Between the two frame plates of a small quadcopter, above each landing leg, something must keep the plates apart and make them work together.

Datum: middle of the leg's bolt pattern, on the lower plate's top face, x pointing outboard.

- The plates are 1.2 mm aluminium with 22 mm between them.
- Four M3 bolts run up through leg, plates and your part at (±5, ±14).
- In a hard landing the leg pushes up with 330 N, 60 mm outboard of the datum: 20 N m to pass between the plates.
- Cables run past on the inboard side, 9.9 mm from the datum.

Weight counts. We need 400 a year.

The job is compression round four bolts, and little else, so I put material only there. Two round-ended feet, each 16.4 x 6.4 mm, surround the bolts in pairs. A 1.6 mm web joins them so that they go in as one piece. The height is the full 22 mm.

In the landing, the bolts on one side pull and the feet on the other side push. With 10 mm between the bolt rows, 20 N m makes 2,000 N. Half the feet's area is about 78 mm², so the nylon sees some 25 MPa on top of the bolts' clamping, against a strength near 48. The clamping must therefore stay moderate, and nylon relaxes under it, so the nuts should be a locking type.

The holes are 3.4 mm, which leaves 1.5 mm of wall at the sides. The inboard edge lies at 8.2 mm, 1.7 mm from the cables. It prints in PA12 standing up, without a tool.

The part in CadQuery (millimetres):

```python
"""Leg block. It stands between the plates over a leg, so that they take the leg's moment as pull and push."""

import cadquery as cq

CORNERS = [(-1, -1), (1, -1), (1, 1), (-1, 1)]  # signs of x and y at the four bolts
M3_FREE = 3.4
WALL = 1.6
PLATE_GAP = 22
LEG_BOLT_X, LEG_BOLT_Y, CHEEK_T = 5, 14, 6.4
LEG_BOLTS = [(sx * LEG_BOLT_X, sy * LEG_BOLT_Y) for sx, sy in CORNERS]

cheeks = (
    cq.Workplane("XY")
    .pushPoints([(0, -LEG_BOLT_Y), (0, LEG_BOLT_Y)])
    .slot2D(2 * LEG_BOLT_X + CHEEK_T, CHEEK_T)
    .extrude(PLATE_GAP)
)
web = cq.Workplane("XY").rect(WALL, 2 * LEG_BOLT_Y).extrude(PLATE_GAP)
bolt_holes = cq.Workplane("XY").pushPoints(LEG_BOLTS).circle(M3_FREE / 2).extrude(PLATE_GAP)

result = cheeks.union(web).cut(bolt_holes)
```
